In a small battery, the side of a circuit board that carries its small parts faces the end of a lithium pouch cell across a gap of 1.9 mm. If the cell moves in a crash, solder joints could pierce or short the pouch, and this part has to prevent that. The cell's end is 20 mm wide and 7 high with corners of 1 mm; two flat metal tabs, 0.1 mm thick, leave it along its upper edge and must stay free. It is fitted by hand, 100,000 times a year.

The part must insulate and resist points, and take little of a 1.9 mm gap. PET sheet does both at 0.2 mm, and leaves 1.7 for the board's parts. It is die cut with adhesive on one side and stuck to the cell, so it moves with the pouch that it protects.

At 18 by 6 mm it covers the end of the cell but for 1 mm at each side and 0.5 above and below. The upper margin keeps it clear of the two tabs, and the others let a person place it without folding it over an edge. The corners have a radius of 1 mm, like the cell's own, so that no sharp tip of the sheet presses into the pouch.

CAD program (FreeCAD, mm):

```python
"""Cell barrier. Keeps the protection board's parts off the pouch."""

import FreeCAD as App
import Part
from FreeCAD import Vector

PAD_R = 1
CELL_W = 20
CELL_T = 7
BARRIER_T = 0.2

width = CELL_W - 2
depth = CELL_T - 1

barrier = Part.makeBox(width, depth, BARRIER_T, Vector(-width / 2, -depth / 2, 0))
corners = [
    e for e in barrier.Edges
    if e.BoundBox.XLength < 0.01 and e.BoundBox.YLength < 0.01
]
barrier = barrier.makeFillet(PAD_R, corners)

result = barrier
Part.show(result)
```
